We need the hand lever that locks a drone's folding arm open. x runs outward along the arm's axis from the hinge's butting faces, y to the left.

It turns on a 6 mm pin at (28, -33) and must hook a fixed 6 mm pin at (-10, -33), pull the faces together, follow their wear and not work loose. It runs in slots 10.2 mm wide; in the arm's socket, from x 0 to 50, the slot's floor lies at y -25. The hook's room ends at x -24, where a switch at y -41 looks for a 6 x 3 mm magnet in the hook. A 9 mm coil spring at x 44 pushes the lever away from the arm; its lever end sits at y -36.5. The arm's tube is 40 mm in diameter. A safety catch turns on a 4 mm pin at (152, -49), its fork 10.2 mm wide.

Pull on the hook reaches 2.9 kN at full thrust. Opening is by one gloved hand; closing should need none. Rain and pesticide throughout. Yearly need: 1,200.

Pull is the hard part. It runs through both pins, while the metal that carries it passes beside the catch pin. There the lever is 6.2 mm deep and 9.5 mm thick: 2.9 kN gives about 50 MPa of tension and 430 MPa of bending. Soft stainless steel would yield, so it is 420, hardened to 45 HRC.

The outline is laser-cut from 9.53 mm plate, which leaves 0.7 mm in the slots. Pivot and hook are then milled in one set-up, because their distance decides where the hook stops.

The hook's face is an eccentric arc that meets the pin at 6°. The pull tries to open the lever with an arm of 4.0 mm, against 43.8 mm for friction at hook and pivot, so friction holds the wedge only while its coefficient is above 0.09. Steel wet with pesticide can fall below that, so the safety catch must be shut before every flight; that takes a hand, though the lever latches without one. The catch keeps the hook on the pin, but it meets the tube only after 2.8°, by when the faces can part by 0.2 mm. So the lever as drawn can work loose, and HOOK_WEDGE must go from 6 to 4: the pull's arm falls to 2.7 mm, and friction holds above 0.06. 4° of further travel takes up wear, 0.28 mm as drawn and 0.18 mm after that change. A ramp on the nose rides over the pin as the arm opens, so the lever latches by itself.

The handle's end lies 124 mm from the pivot, against 38 mm for the hook. Pressed, it stops on the tube after 11°. The magnet sits in a pocket in the nose.

CAD program (CadQuery, mm):

```python
"""Latch lever. z starts at its lower face, 4.77 mm below the arm's axis."""

import math
import cadquery as cq


def sin(angle):
    return math.sin(math.radians(angle))


def cos(angle):
    return math.cos(math.radians(angle))


CATCH = (-10, -33)
CATCH_D = 6
HOOK_FLOOR = -22.5
SENSOR_Y = -41
SENSOR_D = 6
MAGNET_H = 3
TUBE_D = 40
SOCKET_W = 50
PIVOT = (28, -33)
EAR_R = 8
LEVER_T = 9.53
LEVER_SWING = 11
LEVER_REST = 4
SPRING_X = 44
SPRING_D = 9
SPRING_SEAT = 2.5
SPRING_L = 14
HANDLE_X, HANDLE_R, LEVER_BACK, RUNNING = 152, 5, -45.5, 0.1
HOOK_WEDGE, HOOK_R, HOOK_REACH, HOOK_NOSE, HOOK_RAMP = 6, 2.5, 4, -22, 6.5
SAFETY_PIN = 4


def outline(points):
    """A face from corners (x, y) or (x, y, radius)."""
    corners = [cq.Vector(p[0], p[1], 0) for p in points]
    face = cq.Face.makeFromWires(cq.Wire.makePolygon(corners, close=True))
    for p, corner in zip(points, corners):
        if len(p) > 2:
            vertex = min(face.Vertices(), key=lambda v: (v.Center() - corner).Length)
            face = face.fillet2D(p[2], [vertex])
    return face


SPRING_Y = -SOCKET_W / 2 + SPRING_SEAT - SPRING_L
HANDLE = (HANDLE_X, PIVOT[1] - (TUBE_D / 2 + HANDLE_R + PIVOT[1] + (HANDLE_X - PIVOT[0]) * sin(LEVER_SWING)) / cos(LEVER_SWING))
THROAT_Y = CATCH[1] - CATCH_D / 2 - (PIVOT[0] - CATCH[0]) * sin(LEVER_REST) - 0.3


def hook_throat():
    """The room for the catch pin. The hook's face is an eccentric arc: a wedge that draws the butting faces together and follows their wear."""
    reach = PIVOT[0] - CATCH[0]
    room = (
        cq.Workplane("XY", origin=(HOOK_NOSE, THROAT_Y, 0))
        .rect(-3 - HOOK_NOSE, HOOK_FLOOR - THROAT_Y, centered=False)
        .extrude(LEVER_T)
    )
    return (
        cq.Workplane("XY")
        .moveTo(CATCH[0] + reach * cos(HOOK_WEDGE), CATCH[1] + reach * sin(HOOK_WEDGE))
        .circle(reach + CATCH_D / 2)
        .extrude(LEVER_T)
        .intersect(room)
        .edges("|Z")
        .fillet(HOOK_R)
    )


def latch_lever():
    """The hook's ramp rides over the catch pin as the arm opens. Off the pin, a lug rests on the socket; pressed, the handle stops on the tube."""
    (px, py), (cx, cy), (hx, hy) = PIVOT, CATCH, HANDLE
    x0, x1, tip = SPRING_X - SPRING_D / 2 - 0.4, SPRING_X + SPRING_D / 2 + 0.4, cy + HOOK_REACH

    def lug(x, *radius):
        return x, py + (-SOCKET_W / 2 - py - (px - x) * sin(LEVER_REST)) / cos(LEVER_REST), *radius

    flat = outline([
        (cx, tip), (HOOK_NOSE + HOOK_RAMP, tip, 1), (HOOK_NOSE, tip - HOOK_RAMP, 1), (HOOK_NOSE, LEVER_BACK, 1),
        (px, LEVER_BACK + 1, 30), (62, LEVER_BACK + 1, 30), (108, LEVER_BACK, 40),
        (hx - 14, hy - HANDLE_R, 10), (hx, hy - HANDLE_R),
        (hx, hy + HANDLE_R), (hx - 14, hy + HANDLE_R, 10), (108, py - 5, 30),
        (x1 + 8, py + 1.5, 5), (x1, py + 1.5), (x1, SPRING_Y), (x0, SPRING_Y), (x0, py + 2),
        (14, py + 2, 2), lug(10, 1), lug(3, 1), (-3, py - 1), (cx, py - 1),
    ])
    return (
        cq.Workplane("XY")
        .add(flat.outerWire())
        .toPending()
        .extrude(LEVER_T)
        .union(cq.Workplane("XY").moveTo(*HANDLE).circle(HANDLE_R).extrude(LEVER_T))
        .union(cq.Workplane("XY").moveTo(*PIVOT).circle(EAR_R - 0.8).extrude(LEVER_T))
        .cut(hook_throat())
    )


LEVER_HOLES = [(*PIVOT, CATCH_D + RUNNING), (*HANDLE, SAFETY_PIN + RUNNING)]
MAGNET_SEAT = (HOOK_NOSE, SENSOR_Y, LEVER_T / 2)

lever = latch_lever()
for x, y, d in LEVER_HOLES:
    lever = lever.cut(cq.Workplane("XY").moveTo(x, y).circle(d / 2).extrude(LEVER_T))
lever = lever.cut(
    cq.Workplane("YZ", origin=MAGNET_SEAT).circle((SENSOR_D + 0.1) / 2).extrude(MAGNET_H + 0.2)
)

result = lever
```
